Paint valves and tubes sit on the right side of a robot's forearm. Design the shell that covers them; a matching shell meets it at the forearm's middle plane.

Let x run forward from the elbow's axis, y outward from the middle plane, z up. At the rear it fits over a 16 mm plate, x = 176 to 192, whose edge lies at y = 136.5 and, at the middle plane, z = 79.5 and -99.5, closing in by 1.5° outward, its two outer corners rounded to 9.5 mm. That edge has M4 threads at x = 184, y = 30, top and bottom. Two posts with M6 threads end at y = 90.5, x = 404, z = ±10.

Inside, valves reach y = 102 up to x = 304, and tubes reach y = 122 at x = 262. Ahead is the wrist, fixed and 128 mm across up to x = 594, turning and 95 mm across at x = 680, where the shell should end. Solvent vapour surrounds it, so it must not hold a charge. It is wiped with thinners. 300 a year.

A large, light shell at 300 a year suits vacuum forming: one raised tool and one sheet. I use PP, which thinners do not attack, in a static-dissipative grade. Its four screws lead the charge to the metal.

The shell is 2.5 mm thick and 504 mm long. From 139 mm half width at the rear plate it tapers to 54 mm at the wrist, staying outside valves and tubes on the way. At x = 680 it clears the turning wrist by about 4 mm. Top and bottom close in by 1.5° outward, so the shell lifts off its tool. It stops 0.25 mm short of the middle plane, which leaves a 0.5 mm seam.

At the posts the skin would stand about 10 mm too far out. A round dish with a flat floor brings it down to them, stiffens the side and sinks the screw heads. Two 6.6 mm holes lie in the dish and two 4.5 mm holes at the rear edge. Both ends are trimmed open.

The model, in FreeCAD:

```python
"""Right process cover. It lies at negative y: the brief's outward is -y here."""

import math
import FreeCAD as App
import Part
from FreeCAD import Vector

CLEAR = {4: 4.5, 6: 6.6}  # screw size: hole diameter
DRAFT = 1.5


def cos(a):
    return math.cos(math.radians(a))


def sin(a):
    return math.sin(math.radians(a))


def tan(a):
    return math.tan(math.radians(a))


ELBOW_FRONT = 176
BULKHEAD_T = 16
BULKHEAD_FRONT = ELBOW_FRONT + BULKHEAD_T
POST_SCREWS = [(404, 10), (404, -10)]
COVER_ROWS = [(ELBOW_FRONT, 139, -102, 82, 12), (BULKHEAD_FRONT, 139, -102, 82, 12), (225, 136, -101, 81, 14), (545, 77, -73, 73, 30), (612, 66, -66, 66, 44), (680, 54, -54, 54, 48)]  # x, half width, bottom, top, corner
COVER_T, COVER_SEAM, COVER_SKIRT, COVER_SCREW_Y = 2.5, 0.25, 9, 30
LATCH_X, LATCH_Y, LATCH_R = POST_SCREWS[0][0], 93, (20, 35)


def cover_section(row, wall):
    """The left half of a section of the process cover, moved in by wall, from the skirt outward."""
    x, half, low, high, r = row
    r -= wall
    t = r * tan(45 - DRAFT / 2)  # from the sharp corner to the ends of its arc
    sides = []
    for z, way in ((low, 1), (high, -1)):
        foot, corner = [Vector(x, y, z + way * (wall + y * tan(DRAFT))) for y in (-COVER_SKIRT, half - wall)]
        start = corner - Vector(0, cos(DRAFT), way * sin(DRAFT)) * t
        end = corner + Vector(0, 0, way * t)
        centre = end - Vector(0, r, 0)
        middle = centre + (corner - centre).normalize() * r
        sides.append((foot, start, middle, end))
    (foot0, start0, middle0, end0), (foot1, start1, middle1, end1) = sides
    return Part.Wire([
        Part.LineSegment(foot0, start0).toShape(),
        Part.Arc(start0, middle0, end0).toShape(),
        Part.LineSegment(end0, end1).toShape(),
        Part.Arc(end1, middle1, start1).toShape(),
        Part.LineSegment(start1, foot1).toShape(),
        Part.LineSegment(foot1, foot0).toShape(),
    ])


def cover_form(wall, past=0.0):
    """The left half of the process cover, moved in by wall, as a solid; past lengthens it at both ends."""
    rows = COVER_ROWS
    if past:
        rows = [(COVER_ROWS[0][0] - past, *COVER_ROWS[0][1:])] + COVER_ROWS + [(COVER_ROWS[-1][0] + past, *COVER_ROWS[-1][1:])]
    form = Part.makeLoft([cover_section(row, wall) for row in rows], True, True)
    dish = Part.makeCone(LATCH_R[0] + wall / 2, LATCH_R[1] + wall / 2, 19, Vector(LATCH_X, LATCH_Y - wall, 0), Vector(0, 1, 0))
    return form.cut(dish)


def clear_hole(d, mouth, outward):
    """A clearance hole for a screw of size d, through the wall at mouth."""
    depth = COVER_T + 1
    return Part.makeCylinder(CLEAR[d] / 2, 2 * depth, mouth - outward * depth, outward)


def cover_holes():
    holes = [clear_hole(6, Vector(x, LATCH_Y, z), Vector(0, 1, 0)) for x, z in POST_SCREWS]
    # Through the bottom and the top, into the bulkhead's edge
    _, _, low, high, _ = COVER_ROWS[0]
    for z, way in ((low, -1), (high, 1)):
        mouth = Vector(ELBOW_FRONT + BULKHEAD_T / 2, COVER_SCREW_Y, z - way * COVER_SCREW_Y * tan(DRAFT))
        holes.append(clear_hole(4, mouth, Vector(0, sin(DRAFT), way * cos(DRAFT))))
    return holes


def make_process_cover_left():
    beyond_seam = Part.makeBox(600, 20, 300, Vector(150, COVER_SEAM - 20, -150))
    cover = cover_form(0).cut(beyond_seam)
    cover = cover.cut(cover_form(COVER_T, 1))
    for hole in cover_holes():
        cover = cover.cut(hole)
    return cover


result = make_process_cover_left().mirror(Vector(0, 0, 0), Vector(0, 1, 0))
Part.show(result)
```
